- Holds a buzzer and a capacitor behind the camera of a quadcopter. Both must go in by hand and stay put through crashes.
- Datum: midway between its two screws, y aft, z up from the floor, mm.
- Screws: M2 from below at (±10, 0), reaching 2.5 above the floor, into brass inserts 3.4 over the knurl and 2.5 long, pressed in hot.
- Buzzer: 9 diameter, 5.5 deep, sound hole forward, two wired pins 4 apart, cut to 1.5 long.
- Capacitor: 10 diameter, 12.5 to 14 long, with both leads at one end, 5 apart. The leads must not touch.
- Room: 15 fore of the screws, 20 aft and 30 high. The lowest 7 is free only to 9 aft, where the arms and the plate over them begin.
- 800 a year, used outdoors.

Spring fingers, wire channels and seats on crossing axes would need several slides in a mould. Sintered PA12 builds them all without supports, and it flexes enough to snap.

An arch 6 mm deep stands on two feet. Their insert seats are 3.0 mm, so the hot 3.4 mm knurl melts into the nylon. The buzzer faces forward in a 9.2 mm bore, where three ribs close the space to 8.7 mm and grip the 9 mm can. Each pin has a channel leading down and aft.

The capacitor lies crosswise behind, in a pocket 14 mm long. It snaps down through a 9.4 mm mouth onto ribs that leave 9.7 mm. Four slits part the rear wall into three fingers, so that it can spring. The leads drop into two slots 1.4 mm wide in the left wall, 3.6 mm from edge to edge. A 2 mm hole midway leaves 0.8 mm of nylon on each side of it, which still keeps the leads apart. The cradle's top is at 21 mm, well under the 30 mm limit. It reaches 13.8 mm aft, but its underside is at 10.7 mm and passes over the arms and their plate.

The part in CadQuery (millimetres):

```python
"""Buzzer bracket."""

import math

import cadquery as cq

PLAY = 0.2
RIB_R, RIB_H = 0.6, 0.25  # crush ribs in the bracket's seats
LEAD_IN = 0.3
THROUGH = 40  # a cut that clears any small piece
BRACKET_AT = (10, -41)
INSERT_KNURL_D = 3.4
INSERT_H = 2.5
BRACKET_DEPTH, BRACKET_FOOT_AF = 6, 6.4
BRACKET_SEAT_D = INSERT_KNURL_D - 0.4  # the inserts are pressed in hot, and the nylon flows into their knurl
BRACKET_ARCH = [(0, 4.6), (3, 4.2), (7, 0), (10, 0), (10, INSERT_H), (7.8, INSERT_H), (7.3, 8), (5, 10.5)]
SHOULDER_DIMPLE, SHOULDER_DIMPLE_Z = [(6.5, -2.3), (7.1, 0), (6.5, 2.3), (5.9, 0)], 7.8
BUZZER_Z, BUZZER_D, BUZZER_DEPTH, BUZZER_AF, BUZZER_BOSS_DEPTH = 13.3, 9.2, 4, 12.6, 8
BUZZER_RIBS, BUZZER_PIN_PITCH, BUZZER_CHANNEL_W = (30, 150, 270), 4, 1.8
BUZZER_CHANNEL = [(0.5, 14.2), (2.2, 14.2), (2.8, 13.3), (5.5, 10.4), (5.5, 6.5), (0.5, 11.5)]
CRADLE_AT, CRADLE_AF, CRADLE_HALF, CRADLE_WALL, CRADLE_TOP, CRADLE_HOLE_D = (7.3, 17.2), 13, 8.2, 1.2, 21, 2
CAPACITOR_D, CAPACITOR_MOUTH, CAPACITOR_RIBS, LEAD_PITCH, LEAD_SLOT_W = 10.2, 9.4, (10, 170, 270), 5, 1.4
CRADLE_SLITS, CRADLE_SLIT_W, CRADLE_SLIT_Z = (-6.4, -2.1, 2.1, 6.4), 1.2, 13  # part the rear wall into three spring fingers


def both_sides(half):
    """The corners of an outline that is symmetric in x."""
    return [*half, *[(-x, y) for x, y in reversed(half) if x]]


def pair(x, y):
    return [(x, y), (-x, y)]


def block(xs, ys, zs):
    """A box between these limits."""
    return cq.Workplane("XY", origin=(xs[0], ys[0], zs[0])).box(
        xs[1] - xs[0], ys[1] - ys[0], zs[1] - zs[0], centered=False
    )


def octagon(plane, origin, across_flats):
    """An octagon that stands on a flat."""
    a = across_flats / 2
    b = a * math.tan(math.radians(22.5))
    corners = [(a, -b), (a, b), (b, a), (-b, a), (-a, b), (-a, -b), (-b, -a), (b, -a)]
    return cq.Workplane(plane, origin=origin).polyline(corners).close()


def ribbed_bore(diameter, angles):
    """The section of a seat with a crush rib at each of these angles."""
    r = diameter / 2 + RIB_R - RIB_H
    ribs = [(r * math.cos(math.radians(angle)), r * math.sin(math.radians(angle))) for angle in angles]
    return cq.Sketch().circle(diameter / 2).push(ribs).circle(RIB_R, mode="s").reset()


front_y = -BRACKET_DEPTH / 2
bracket = (
    cq.Workplane("XZ", origin=(0, front_y, 0))
    .polyline(both_sides(BRACKET_ARCH))
    .close()
    .extrude(-BRACKET_DEPTH)
)
for side in (1, -1):
    bracket = bracket.cut(
        cq.Workplane("XY", origin=(0, 0, SHOULDER_DIMPLE_Z))
        .polyline([(side * x, y) for x, y in SHOULDER_DIMPLE])
        .close()
        .extrude(THROUGH)
    )
for x, y in pair(BRACKET_AT[0], 0):
    bracket = bracket.union(octagon("XY", (x, y, 0), BRACKET_FOOT_AF).extrude(INSERT_H))
bracket = bracket.union(octagon("XZ", (0, front_y, BUZZER_Z), BUZZER_AF).extrude(-BUZZER_BOSS_DEPTH))

# Capacitor cradle
cradle_origin = (0, *CRADLE_AT)
cradle = (
    octagon("YZ", cradle_origin, CRADLE_AF)
    .extrude(CRADLE_HALF, both=True)
    .faces("<X or >X")
    .edges()
    .chamfer(CRADLE_WALL / 2)
)
bracket = bracket.union(cradle).cut(block((-THROUGH, THROUGH), (-THROUGH, THROUGH), (CRADLE_TOP, THROUGH)))
inside = CRADLE_HALF - CRADLE_WALL
bracket = (
    bracket.cut(
        cq.Workplane("YZ", origin=cradle_origin)
        .placeSketch(ribbed_bore(CAPACITOR_D, CAPACITOR_RIBS))
        .extrude(inside, both=True)
    )
    .cut(
        block(
            (-inside, inside),
            (CRADLE_AT[0] - CAPACITOR_MOUTH / 2, CRADLE_AT[0] + CAPACITOR_MOUTH / 2),
            (CRADLE_AT[1], CRADLE_AT[1] + CRADLE_AF),
        )
    )
    .cut(cq.Workplane("YZ", origin=cradle_origin).circle(CRADLE_HOLE_D / 2).extrude(THROUGH, both=True))
)
slot_bottom = CRADLE_AT[1] - PLAY
slot_z = (slot_bottom + CRADLE_TOP) / 2
bracket = bracket.cut(
    cq.Workplane("YZ")
    .pushPoints([(CRADLE_AT[0] - LEAD_PITCH / 2, slot_z), (CRADLE_AT[0] + LEAD_PITCH / 2, slot_z)])
    .slot2D(CRADLE_TOP - slot_bottom + LEAD_SLOT_W, LEAD_SLOT_W, 90)
    .extrude(CRADLE_HALF)
)
for x in CRADLE_SLITS:
    bracket = bracket.cut(
        block((x - CRADLE_SLIT_W / 2, x + CRADLE_SLIT_W / 2), (CRADLE_AT[0], THROUGH), (CRADLE_SLIT_Z, THROUGH))
    )

# Buzzer seat, with a lead-in over the ribs
bracket = bracket.cut(
    cq.Workplane("XZ", origin=(0, front_y, BUZZER_Z))
    .placeSketch(ribbed_bore(BUZZER_D, BUZZER_RIBS))
    .extrude(-BUZZER_DEPTH)
)
lead_in = cq.Solid.makeCone(
    BUZZER_D / 2 + LEAD_IN,
    BUZZER_D / 2 - LEAD_IN,
    2 * LEAD_IN,
    cq.Vector(0, front_y, BUZZER_Z),
    cq.Vector(0, 1, 0),
)
bracket = bracket.cut(cq.Workplane(obj=lead_in))
for side in (1, -1):
    bracket = bracket.cut(
        cq.Workplane("YZ", origin=(side * BUZZER_PIN_PITCH / 2, 0, 0))
        .polyline(BUZZER_CHANNEL)
        .close()
        .extrude(BUZZER_CHANNEL_W / 2, both=True)
    )
bracket = (
    bracket.copyWorkplane(cq.Workplane("XY", origin=(0, 0, INSERT_H)))
    .pushPoints(pair(BRACKET_AT[0], 0))
    .cskHole(BRACKET_SEAT_D, INSERT_KNURL_D, 90, INSERT_H)
)

result = bracket
```
